Between a spray pump and its bottle sits a piece that seals the neck, holds the suction tube and seats the inlet ball. Heights in mm from the gasket's top face, on the neck's axis.

- Bottle: rim at −1, mouth Ø22. Centre the head in it.
- Gasket: Ø21 to Ø26, stretched on from below, clamped with 250 N.
- Collar: ledge bore Ø20.4, underside at 2.5; inner wall Ø26.4.
- Pump stem: stands at 2.5, bore Ø17.6, groove at 5, roof at 10.5. Air comes down inside it and must reach the bottle.
- Pump socket: Ø8.4, 2 behind the axis, from 2.8 up, groove at 4.8. A pin in it ends at 12.8.
- Ball: Ø4, lift 1.5, sealing against 5 bar.
- Tube: Ø4 outside, Ø2.8 inside, soft, on the socket's axis.
- It must not pull out of the pump when the bottle is lifted by its head.
- Cleaner, 5 to 40 °C. 5 million a year.

I make it as one PP injection moulding, parted at the flange, with pins from both ends meeting in the throat. That leaves the ball's seat free of a parting line.

The flange is 25.2 mm across and 2.5 mm thick, so it fills the space between gasket and ledge. Below it, a 21.6 mm spigot reaches 4 mm into the neck and carries the gasket. Above it, a 17.8 mm hub and an 8.6 mm plug press into the pump with 0.1 mm a side. Small beads lock both in their grooves, and their slopes let them strip from the mould.

The ball sits on a 45° cone over a 2.2 mm throat, in a 5.2 mm cage. Seated, its top is at 11.3 mm, which leaves the 1.5 mm lift under the pin. The gap round it, 8.7 mm², is wider than the tube's bore.

The tube's socket is 9 mm deep and 3.8 mm wide, and narrows at the end so that the tube wedges. A 1.6 mm hole in the floor passes the air.

CAD program (CadQuery, mm):

```python
"""Tube retainer."""

from math import cos, radians, tan
import cadquery as cq

WALL, LAND, ROOT = 1.2, 0.6, 0.4  # mouldings: wall, narrow flats, inside corners
DRAFT, CORE_DRAFT = 1, 0.6  # of walls and of long cores
PLAY = 0.2
PRESS = 0.1
LEAD_IN = 0.3
NECK_I = 22
STEM_R = 10
LOCK_Z = 5
LOCK_H = 0.2
SOCKET_X = 2
SOCKET_R = 4.2
KEEPER_L = 4.5
PUMP_Z = 25
BORE_R = 6.5
VENT_R = 0.8
SOCKET_TOP = PUMP_Z - BORE_R - WALL
FLANGE_R, FLANGE_T, SPIGOT_L, HUB_TOP, AIR_HOLE_X = 12.6, 2.5, 5, 9.5, -5
BALL_D, BALL_LIFT, SEAT_ANGLE = 4, 1.5, 45
CAGE_R, THROAT_R, TUBE_Z, TUBE_GRIP = 2.6, 1.1, 6, 9
RIDGE_Z, RIDGE_W, RIDGE_H = 4.8, 0.8, 0.15
BALL_Z = SOCKET_TOP - KEEPER_L - BALL_LIFT - BALL_D / 2
THROAT_Z = BALL_Z - BALL_D / 2 / cos(radians(SEAT_ANGLE)) + THROAT_R * tan(radians(SEAT_ANGLE))
TUBE_D = 4


def taper(length, angle=DRAFT):
    return length * tan(radians(angle))


def turned(*points, x=0):
    """An outline of (radius, height), revolved about the vertical axis at x."""
    return cq.Workplane("XZ", origin=(x, 0, 0)).polyline(points).close().revolve(360, (0, 0, 0), (0, 1, 0))


def pin(radius, length, x):
    """A drafted round post or cored hole."""
    return turned((0, 0), (radius, 0), (radius - taper(length, CORE_DRAFT), length), (0, length), x=x)


def ridge(radius, z):
    """A ring that locks a press fit, or its groove."""
    return [(radius, z - RIDGE_W / 2), (radius + RIDGE_H, z), (radius, z + RIDGE_W / 2)]


def stem_lock(radius):
    """The bead that locks the tube retainer in the body's stem, or its groove."""
    return [(radius, LOCK_Z - LOCK_H), (radius + LOCK_H, LOCK_Z), (radius, LOCK_Z + WALL)]


spigot, hub, plug, grip = NECK_I / 2 - PLAY, STEM_R - WALL + PRESS, SOCKET_R + PRESS, TUBE_D / 2 - PRESS
floor, foot, top = FLANGE_T - WALL, TUBE_Z - TUBE_GRIP, SOCKET_TOP - KEEPER_L

# spigot in the bottle's neck, flange under the collar's ledge, hub in the body's stem
spigot_root = (spigot - WALL - PLAY, floor)
hub_root = (hub - WALL - taper(HUB_TOP), FLANGE_T)
outline = (
    cq.Sketch()
    .polygon([
        (0, floor), spigot_root, (spigot - WALL, -SPIGOT_L), (spigot - LAND, -SPIGOT_L),
        (spigot - taper(SPIGOT_L), WALL - SPIGOT_L), (spigot, 0), (FLANGE_R, 0), (FLANGE_R - taper(FLANGE_T), FLANGE_T),
        (hub + LEAD_IN, FLANGE_T), (hub, FLANGE_T + LAND), *stem_lock(hub), (hub - taper(HUB_TOP - LOCK_Z), HUB_TOP - LAND),
        (hub - ROOT, HUB_TOP), (hub - WALL, HUB_TOP), hub_root, (0, FLANGE_T), (0, floor),
    ])
    .vertices(cq.selectors.NearestToPointSelector((*spigot_root, 0))).fillet(ROOT)
    .reset()
    .vertices(cq.selectors.NearestToPointSelector((*hub_root, 0))).fillet(LEAD_IN)
    .reset()
)
retainer = cq.Workplane("XZ").placeSketch(outline).revolve(360, (0, 0, 0), (0, 1, 0))

# tube socket and ball cage
retainer = retainer.union(turned(
    (0, foot), (grip + WALL, foot), (grip + WALL + PLAY, floor), (plug + LEAD_IN, FLANGE_T), (plug, FLANGE_T + LAND),
    *ridge(plug, RIDGE_Z), (CAGE_R + WALL, top), (0, top), x=SOCKET_X))
retainer = retainer.cut(turned(
    (0, top), (CAGE_R + taper(BALL_D), top), (CAGE_R, THROAT_Z + taper(CAGE_R - THROAT_R, SEAT_ANGLE)), (THROAT_R, THROAT_Z),  # seat
    (THROAT_R + PLAY, TUBE_Z), (grip - PRESS, TUBE_Z), (grip, TUBE_Z - WALL),  # socket for 4 mm tube: it wedges at the end
    (grip, foot + LAND), (grip + LEAD_IN, foot), (0, foot), x=SOCKET_X))
retainer = retainer.cut(pin(VENT_R, 2 * FLANGE_T, AIR_HOLE_X))  # lets the vent's air through

result = retainer
```
